- Half of a bell crank in a hand riveter. Two plates, one above and one below the body, make each of the two levers.
- Datum: the fulcrum bolt, shank 5.95 mm.
- Lattice bolt: shank 4.95 mm, 67.5 mm from the datum.
- Drive bolt: shank 5.95 mm, 14.5 mm from the datum, 107.5 degrees round from the lattice bolt.
- The lever turns through 48 degrees. At one end of its swing the drive bolt is 0.9 mm ahead of the fulcrum; the body's barrel begins 15 mm ahead.
- The left and right levers are mirror images.
- Load on each plate: 2,250 N at the drive bolt, balanced by up to 480 N across the long arm.
- 50,000 pulls, lightly oiled, outdoor use.
- 40,000 a year.

At 40,000 a year a blanking die is the cheap way, so the plate is flat and has no countersinks or bends. Turned over, it becomes its own mirror image, and one die serves both levers.

The outline is three round eyes joined by straight tangents. This makes the plate deepest at the fulcrum, where the bending is greatest, and lets it narrow toward the lattice. The eyes have radii of 7 mm at the two thick bolts and 6.5 mm at the thin one. The drive eye comes no nearer than 7 mm to the barrel.

C45 strip of 3 mm gives a bearing pressure of 2,250 / (3 x 5.95) = 126 MPa at the drive bolt. Hardening to 42 HRC keeps the holes from wearing oval. They are punched 0.2 mm over the bolts' nominal size. Tumbling takes off the burrs, and the plate is blackened.

The model, in OpenSCAD:

```openscad
// Lever plate. The fulcrum is the origin, and the long arm lies along x.

$fn = 96;

M5 = 5;
M6 = 6;
HOLE_PLAY = 0.2;
LONG_ARM = 67.5;
SHORT_ARM = 14.5;
ARM_ANGLE = 107.5;
LEVER_T = 3;
LOBE_R = 7;
TIP_R = 6.5;

short_end = [SHORT_ARM * cos(ARM_ANGLE), -SHORT_ARM * sin(ARM_ANGLE)];

// [centre, radius, bolt]
eyes = [
    [[0, 0], LOBE_R, M6],
    [short_end, LOBE_R, M6],
    [[LONG_ARM, 0], TIP_R, M5]
];

module profile() {
    difference() {
        // Straight sides, each tangent to two neighbouring eyes
        hull()
            for (eye = eyes)
                translate(eye[0]) circle(r = eye[1]);

        for (eye = eyes)
            translate(eye[0]) circle(d = eye[2] + HOLE_PLAY);
    }
}

linear_extrude(height = LEVER_T, center = true)
    profile();
```
